- Hollow shaft of a robot joint's motor: 3,030 rpm, 0.43 N m peak, up to 0.55 N m when the brake catches.
- Positions in mm from its front end:
  - 0 to 5: ball bearing, bore 15, pushed back against the next piece by a 70 N spring.
  - 5 to 11.7: gear's wave generator, bore 17 with two flats 15.4 apart; thrust up to 40 N.
  - About 25: seal lip, for Ø19.
  - 32.5 to 47.5: magnet rotor, bore 19, bonded.
  - 51 to 58: ball bearing, bore 17, then a 2 mm distance ring.
  - 58 to 61: two brake washers, bore 17.1 with flats 16.1 apart, and a loose ring between them.
  - 61.65 to 62.25: retaining ring for a 17 mm shaft, pushed back by a 163 N disc spring.
  - 63.2 to 64.7: encoder ring, bore 15, bonded.
- A Ø12 wire tube stands inside and must not touch.
- 3,000 a year.

Torque hardly matters here. Even at the wave generator's flats, where the wall is 1.1 mm, 0.55 N m gives under 2 MPa. True running and hard seats do matter, so the shaft is C45, turned, milled for its flats, hardened, and then ground on all seats in one setting.

The bore is Ø13, which leaves 0.5 mm all round the wire tube. The outside is largest at a Ø21 collar in front of the rotor and steps down both ways from there, so every piece slides on from its own end, against a shoulder or its neighbour.

The front journal runs 0.2 mm into the wave generator's place. The bearing therefore presses on the generator, not on the shaft, and shuts it in. Two flats 15.28 mm apart drive the generator, and two 16 mm apart drive the brake washers. The thinnest wall, 1 mm, is under the front bearing and the encoder ring, where almost no torque passes.

The model, in FreeCAD:

```python
"""Medium motor shaft. Its front end lies at z = -2.5, and z rises toward the encoder ring."""

import FreeCAD as App
import Part
from FreeCAD import Vector

FIT = 0.02
SEAT = 0.004
JOURNAL = 8.5
HUB_SEAT = 9.5
COLLAR = 10.5
COLLAR_LENGTH = 3
SHAFT_GAP = 0.5
CAM_FIT, CAM_FLAT, CAM_FLAT_FIT, CAM_HUB = 0.012, 0.8, 0.06, 0.7  # the wave generator's seat: play a side, depth of its two flats and their play a side; its hub reaches so far toward the front bearing
BEARING_WIDTH = 5
SHIELD_HUB = 7
WINDING_AT = 1.5
STAR = 2
WASHER = 0.5
FLATS = 8
RETAINER = 0.6
GROOVE = 8.15
GROOVE_WIDTH = 0.7
CLUTCH_SPRING_AT, CLUTCH_CONE = STAR + 2 * WASHER, 0.2  # the disc spring sits so far from flat, on the level part of its curve
FLATS_FROM = -0.2
ROTOR_RING_AT = 5.2
SHAFT_END = 6.7
ROTOR_RING_SEAT = 7.5

# The medium size of joint. z runs from the output seam to the cap. Round sizes are radii.
spline_z = 2.5
spline_width = 6
bulkhead = 24.5
winding = 4
stack = 14
clutch = 0.45  # thickness of the brake's disc spring
journal = 7.5  # the front bearing, inside
tube = 6  # the cable tube, outside

race_z = spline_z + spline_width
stack_z = bulkhead + WINDING_AT + winding
stack_end = stack_z + stack
deck = stack_end + winding + 0.5 + SHIELD_HUB
cam_seat = journal + 1
cam_flat = cam_seat - CAM_FLAT - CAM_FLAT_FIT
track = journal + 2  # under the input seal
groove_end = CLUTCH_SPRING_AT + clutch + CLUTCH_CONE + RETAINER


def round_piece(*corners):
    points = [Vector(0, r, z) for r, z in corners]
    profile = Part.Face(Part.makePolygon(points + points[:1]))
    return profile.revolve(Vector(0, 0, 0), Vector(0, 0, 1), 360)


def ring(inner, outer, z0, z1):
    base = Vector(0, 0, z0)
    return Part.makeCylinder(outer, z1 - z0, base).cut(Part.makeCylinder(inner, z1 - z0, base))


def shaft_steps():
    """Radius, from and to. Rising: front journal, wave generator's seat, seal's track, collar. Falling: rotor's seat, rear journal, encoder's seat."""
    radii, stops = zip((journal + SEAT, spline_z + 0.2), (cam_seat - CAM_FIT, race_z + CAM_HUB), (track, stack_z - COLLAR_LENGTH), (COLLAR, stack_z),
                       (HUB_SEAT - FIT, deck - SHIELD_HUB), (JOURNAL + SEAT, deck + ROTOR_RING_AT), (ROTOR_RING_SEAT - FIT, deck + SHAFT_END))
    return list(zip(radii, (spline_z - BEARING_WIDTH, *stops), stops))


def motor_shaft_profile():
    outside, bore = [], tube + SHAFT_GAP
    for r, z0, z1 in shaft_steps():
        outside += [(r - 0.3, z0), (r, z0 + 0.3)] if z1 <= stack_z else [(r, z0)]
        outside += [(r, z1 - 0.3), (r - 0.3, z1)] if z1 >= stack_z else [(r, z1)]
    return outside, [(bore, outside[0][1]), (bore, outside[-1][1])]


outside, inside = motor_shaft_profile()
piece = round_piece(*outside, *inside[::-1])
piece = piece.cut(ring(GROOVE, COLLAR, deck + groove_end - GROOVE_WIDTH, deck + groove_end))

for side in (1, -1):  # two flats drive the brake's washers
    corner = Vector(-JOURNAL, side * (FLATS + 1) - 1, deck + FLATS_FROM)
    piece = piece.cut(Part.makeBox(2 * JOURNAL, 2, SHAFT_END, corner))

for side in (1, -1):  # and two the wave generator
    corner = Vector(-JOURNAL, side * (cam_flat + 1) - 1, race_z - spline_width)
    piece = piece.cut(Part.makeBox(2 * JOURNAL, 2, spline_width + CAM_HUB, corner))

result = piece.removeSplitter()
Part.show(result)
```
